Balls of 40.0 to 40.6 mm lie in a round bowl of 65.3 mm radius, and this part must carry them one by one round a 44.5 mm radius into a tangent outlet, at up to 15 rpm for 90 balls a minute, while it stirs the heap above so that it doesn't arch. Heights count from the bowl's floor: a stripper at the outlet rises to 20.5 mm and comes within 28.5 mm of the axis, screw heads 2.4 mm high lie 9.2 to 29.4 mm from the axis, a fixed guide with a 36 mm inner radius spans 44 to 47 mm, and the drive is a hexagon that tapers from 10 mm across flats at the floor to 9.6 mm at its top, 11 mm up, with an M3 thread in its shaft's end and 0.5 N m. It also carries six magnets, 6 x 10 mm, at 23 mm radius for a switch under the floor, and an upright spring of 8 mm outside diameter and 1 mm wire; 20,000 are needed a year.

Six pockets at 15 rpm give the 90 balls a minute. On a 44.5 mm radius they also stand 44.5 mm apart, so neighbouring balls never touch.

The star is 4 mm thick, with its underside at 21.5 mm. That is just above the balls' centres and 1 mm over the stripper, so a ball is pushed, not lifted.

Each tooth carries a 2 mm curved wing that ramps up to a dome of 21 mm radius. High and low wings alternate, which disturbs the heap unevenly. Six ribs on the dome stir too, and one holds the spring's peg. At the guide's height the wings stay inside its 36 mm.

PC-ABS is moulded in one piece, drawn along the axis. The dome is hollow with a 2.6 mm wall; inside, a central post takes the hexagon and the screw. The magnets sit in pockets open from below, and the foot stops 3.5 mm above the floor, 1.1 mm over the screw heads. Only the post goes lower, to 0.7 mm, and it stays 1.7 mm inside the nearest heads.

With a 2.5 mm wall the dome's hollow would be 37.64 mm wide at the star's underside, but the foot's bore just below is 37.45 mm, and this step of 0.09 mm a side would catch on the core. The dome's wall is therefore 0.12 mm thicker, which makes the hollow 37.4 mm wide there, and the core draws freely.

CAD program (CadQuery, mm):

```python
"""Feed rotor, upright, with its axis on z. The bowl's floor lies at z = 44.5."""

import math
import cadquery as cq

BORE = 42
TRACK_Z, ORBIT, POCKETS = 65.5, 44.5, 6
WALL = 2.5
BOWL_WALL = 3
DRAFT_ANGLE = 0.7
DRAFT = math.tan(math.radians(DRAFT_ANGLE))
SEAT = 2.5
FEED_OUT = 14  # shaft beyond the mounting face
FEED_FLAT_L = 11  # length of the flat
BOWL_FLOOR = TRACK_Z - BORE / 2
BOWL_UNDER = BOWL_FLOOR - BOWL_WALL
STAR_R, STAR_UNDER, STAR_TOP = 48, 66, 70  # it pushes each ball just above its centre, and passes over the stripper
DOME_R, DOME_FOOT, DOME_TOP, ROTOR_TOP = 21, 48, 113, 119  # the foot and its magnets pass over the heads of the motor's screws
DOME_RIB, WING_R, WING_T, WING_TOPS = 3.5, 40, 2, (102, 80)  # each tooth carries a curved wing that ramps up to the dome, high and low in turn
HEX_FLATS = 10
FEED_MAGNET_R, FEED_MAGNET = 23, (6, 10)  # their poles alternate, so that the Hall switch lets go between two
SPRING_D = 8
SPRING_WIRE = 1
SPRING_PEG = 7
ROTOR_SPRING = (18, 18, 117)  # radius, angle, z: it sweeps the hopper's opening and breaks arches


def cone(d, a, b, at=(0, 0), draft=1):
    """A post of diameter d at height a that narrows toward b; it widens if draft is negative."""
    height = abs(b - a)
    way = cq.Vector(0, 0, math.copysign(1, b - a))
    return cq.Workplane(obj=cq.Solid.makeCone(d / 2, d / 2 - draft * DRAFT * height, height, cq.Vector(*at, a), way))


def polar(r, angle):
    return r * math.cos(math.radians(angle)), r * math.sin(math.radians(angle))


def turn(body, angle):
    return body.rotate((0, 0, 0), (0, 0, 1), angle)


def spring_peg():
    """The closed end coils are bedded on it in epoxy, which keys into them like a thread."""
    d = SPRING_D - 2 * SPRING_WIRE - 0.1
    return (
        cq.Workplane("XZ")
        .polyline([(0, -1), (d / 2, -1), (d / 2, 0), (d / 2 - 0.08, SPRING_PEG - 1), (d / 2 - 0.6, SPRING_PEG), (0, SPRING_PEG)])
        .close()
        .revolve(360, (0, 0), (0, 1))
    )


def dome(r):
    """The rotor's dome above its star."""
    shoulder = DOME_TOP - DOME_R
    start, middle, end = ((x, shoulder + z) for x, z in (polar(r, angle) for angle in (0, 40, 82)))
    return (
        cq.Workplane("XZ")
        .moveTo(*start)
        .threePointArc(middle, end)
        .lineTo(0, end[1])
        .lineTo(0, STAR_UNDER)
        .lineTo(r + (shoulder - STAR_UNDER) * DRAFT, STAR_UNDER)
        .close()
        .revolve(360, (0, 0), (0, 1))
    )


FEED_MAGNETS = [polar(FEED_MAGNET_R, (k + 0.5) * 360 / POCKETS) for k in range(POCKETS)]
FEED_SHAFT_TOP = BOWL_UNDER + FEED_OUT
HEX_FOOT = FEED_SHAFT_TOP - FEED_FLAT_L
ROTOR_SCREW_Z = FEED_SHAFT_TOP + SEAT


def hexagon(play=0):
    return (
        cq.Workplane("XY", origin=(0, 0, HEX_FOOT))
        .polyline([polar((HEX_FLATS + play) / math.sqrt(3), 60 * k + 30) for k in range(6)])
        .close()
        .extrude(FEED_FLAT_L, taper=math.degrees(math.atan(1.4 * DRAFT)))
    )


step, waist = 360 / POCKETS, ORBIT * math.cos(math.pi / POCKETS)  # a tooth is thinnest at its waist
post = polar(*ROTOR_SPRING[:2])

rotor = cone(2 * STAR_R, STAR_UNDER, STAR_TOP)
for k in range(POCKETS):
    rotor = rotor.cut(cone(BORE - 0.2, STAR_UNDER, STAR_TOP, polar(ORBIT, k * step), draft=-1))

rotor = rotor.union(dome(DOME_R)).union(cone(2 * DOME_R + 0.4, STAR_UNDER, DOME_FOOT))
for at in FEED_MAGNETS:
    rotor = rotor.union(cone(FEED_MAGNET[0] + 3.2, STAR_UNDER, DOME_FOOT, at))

band = cone(2 * WING_R + WING_T, STAR_TOP, DOME_TOP, (waist, WING_R)).cut(
    cone(2 * WING_R - WING_T, STAR_TOP, DOME_TOP, (waist, WING_R), draft=-1)
)
for k, top in enumerate(WING_TOPS * (POCKETS // 2)):
    ramp = (
        cq.Workplane("XZ", origin=(0, 15, 0))
        .polyline([(DOME_R - 3, STAR_TOP), (STAR_R - 0.5, STAR_TOP), (STAR_R - 0.6, STAR_TOP + 2), (DOME_R + 0.5, top), (DOME_R - 6, top)])
        .close()
        .extrude(20)
    )
    rotor = rotor.union(turn(band.intersect(ramp), (k + 0.5) * step))

# stirring ribs; the first carries the spring
rib = (
    cq.Workplane("XZ")
    .moveTo(DOME_R + DOME_RIB - 0.3, DOME_TOP - 15)
    .threePointArc((17, ROTOR_TOP - 7), (6, ROTOR_TOP - 0.5))
    .lineTo(6, STAR_TOP)
    .lineTo(DOME_R + DOME_RIB, STAR_TOP)
    .close()
    .extrude(2, both=True)
    .intersect(
        cq.Workplane("XY", origin=(15, 0, STAR_TOP))
        .rect(30, 2.8)
        .extrude(ROTOR_TOP - STAR_TOP, taper=DRAFT_ANGLE)
    )
)
for k in range(POCKETS):
    rotor = rotor.union(turn(rib, ROTOR_SPRING[1] + k * step))

rotor = (
    rotor
    .union(cone(SPRING_D + 0.4, ROTOR_SPRING[2], STAR_TOP, post, draft=-0.8))
    .union(spring_peg().translate((*post, ROTOR_SPRING[2])))
    .union(cone(15, DOME_TOP - 4, ROTOR_TOP))
    .cut(dome(DOME_R - WALL - 0.12))  # ends just inside the foot's bore, so that the core draws
    .cut(cone(2 * (DOME_R - WALL) + 0.45, STAR_UNDER, DOME_FOOT, draft=-0.8))
    .union(cone(15, HEX_FOOT + 0.7, DOME_TOP - 3, draft=-0.8))
    .cut(cone(10, ROTOR_TOP, ROTOR_SCREW_Z))
    .cut(cone(2.8, ROTOR_SPRING[2] + SPRING_PEG, DOME_TOP - 8, post))
    .cut(cq.Workplane("XY", origin=(0, 0, FEED_SHAFT_TOP)).circle(3.3 / 2).extrude(SEAT))
    .cut(hexagon(0.1))
)
for at in FEED_MAGNETS:
    rotor = rotor.cut(cone(FEED_MAGNET[0] + 0.2, DOME_FOOT + FEED_MAGNET[1], DOME_FOOT, at, draft=-0.8))
    rotor = rotor.cut(cone(FEED_MAGNET[0] - 1.2, DOME_FOOT, STAR_UNDER + 1, at))

result = rotor
```
